In a robot vacuum, the battery is pushed up into a bay from below and must not rattle while the robot drives over joints and sills.

- The battery is a sleeved pack, 70 x 37 x 37 mm, 200 g. Its long edges are rounded to 9 mm, which leaves a flat 19 mm wide on top, and its ends to 1.5 mm.
- Between that flat and the bay's ceiling there are 2.1 mm when the cover below is closed.
- The part takes up this gap and its tolerances, and presses the pack onto the cover.
- Warm exhaust air flows round the pack and should still pass over it.
- It must stay with the pack when an owner changes it.
- 100,000 are needed a year.

A gap of 2.1 mm that varies with bay, cover and pack calls for something soft. I take foam 3 mm thick; squeezed to 2.1 it is compressed by 30%, which keeps it pressing when the gap grows a little and does not strain the cover when it shrinks.

The pad is 40 x 16 mm. Sixteen fits on the 19 mm flat, so the adhesive never has to bend round the pack's edges. It covers less than half of the pack's width and little more than half of its length, and the air keeps its way round it. The corners are rounded to 2 mm so that they do not peel.

It is die-cut from self-adhesive sheet and stuck to the pack, with which it comes out.

The model, in CadQuery:

```python
"""Battery pad."""

import cadquery as cq

PAD_T = 3

thickness = PAD_T

result = cq.Workplane("XY").rect(40, 16).extrude(thickness).edges("|Z").fillet(2)
```
